Each driven wheel of an indoor robot rises through an opening in the base plate, right beside the battery and under the electronics. Something must keep its spray and dirt out of the bay.

Datum: x from the robot's centre plane, y from the wheel's axle, z from the base plate's top.

- Opening: x 120 to 178, y ±80, with a notch that reaches x 103 within y ±18.
- The tyre, x 130 to 172, rises to z 40 at the end of its travel.
- Four M4 screws come up through 5 mm holes in the base at x 128 and 170, y ±109. They also hold a guard below, and nobody can reach a loose nut above.
- Room: x 92 to 193, y ±120, z up to 100.
- The same part serves the left and right wheel, turned about.
- Load: spray only. 400 a year.

A shallow box over the opening does the job, with a foot at each end for the screws. It carries no load, so 1.2 mm sheet is enough. Aluminium 5052 folds well and needs no paint in a damp, hidden place.

The box is 87 × 170 mm outside and 48 mm high. Its inner roof lies at 46.8 mm, almost 7 mm above the tyre at full rise. The feet run out to y ±118 and hold pressed-in M4 nuts, so the screws go in from below without a second hand.

One flat blank gives the whole part: the feet are bent first, then the four walls. The corners stay unwelded, with slits under 2 mm wide. They stop thrown water and grit, but not a jet, which I accept indoors. The right wheel's place is the left one's turned about, so one part fits both sides.

The model, in OpenSCAD:

```openscad
// Well cover. Shuts the wheel well off from the electronics.

$fn = 96;

SKIN = 1.2;
CLINCH_4 = 5.4;  // self-clinching M4 nut: hole
GUARD_L = 198;
GUARD_SCREWS = [for (x = [128, 170], s = [1, -1]) [x, s * (GUARD_L / 2 + 10)]];
WELL_COVER_XS = [97, 184];
WELL_COVER_L = 170;
WELL_COVER_H = 48;
WELL_COVER_FOOT = 118;
eps = 0.01;

function unit(v) = v / norm(v);
function left(v) = [-v.y, v.x];

// One side of a path with square bends: radius on the path, distance to its left.
function side(points, radius, distance) =
    let (n = len(points), steps = $fn / 4)
    [
        points[0] + distance * left(unit(points[1] - points[0])),
        for (i = [1 : n - 2])
            let (
                a = unit(points[i] - points[i - 1]),
                b = unit(points[i + 1] - points[i]),
                turn = sign(cross(a, b)),
                centre = points[i] - radius * a + turn * radius * left(a)
            )
            for (k = [0 : steps])
                let (u = 90 * k / steps)
                centre + (radius - turn * distance) * (sin(u) * a - turn * cos(u) * left(a)),
        points[n - 1] + distance * left(unit(points[n - 1] - points[n - 2]))
    ];

// The section of a folded sheet through its mid-line points.
module folded(points, thickness) {
    radius = 1.5 * thickness;
    right_side = side(points, radius, -thickness / 2);
    left_side = side(points, radius, thickness / 2);
    polygon(concat(right_side, [for (i = [len(left_side) - 1 : -1 : 0]) left_side[i]]));
}

// A square flange folded down from the edge x = 0 of a sheet; its back lies 2 * thickness further out.
module flange(length, height, thickness) {
    middle = 1.5 * thickness;
    rotate([-90, 0, 0])
        linear_extrude(length, center = true)
            folded([[-1, thickness / 2], [middle, thickness / 2], [middle, height]], thickness);
}

// Holes upwards from z = 0.
module pierce(points, diameter, depth) {
    for (p = points)
        translate([p.x, p.y, -eps])
            cylinder(d = diameter, h = depth + 2 * eps);
}

inner = WELL_COVER_XS[0] + 2 * SKIN;
outer = WELL_COVER_XS[1] - 2 * SKIN;
end = WELL_COVER_L / 2 - 2 * SKIN;
y = (WELL_COVER_L - SKIN) / 2;
foot = SKIN / 2;
top = WELL_COVER_H - SKIN / 2;
line = [[-WELL_COVER_FOOT, foot], [-y, foot], [-y, top], [y, top], [y, foot], [WELL_COVER_FOOT, foot]];

difference() {
    union() {
        translate([inner, 0, 0])
            rotate([90, 0, 90])
                linear_extrude(outer - inner)
                    folded(line, SKIN);
        translate([inner, 0, WELL_COVER_H])
            mirror([1, 0, 0])
                flange(2 * end, WELL_COVER_H, SKIN);
        translate([outer, 0, WELL_COVER_H])
            flange(2 * end, WELL_COVER_H, SKIN);
    }
    pierce(GUARD_SCREWS, CLINCH_4, SKIN);
}
```
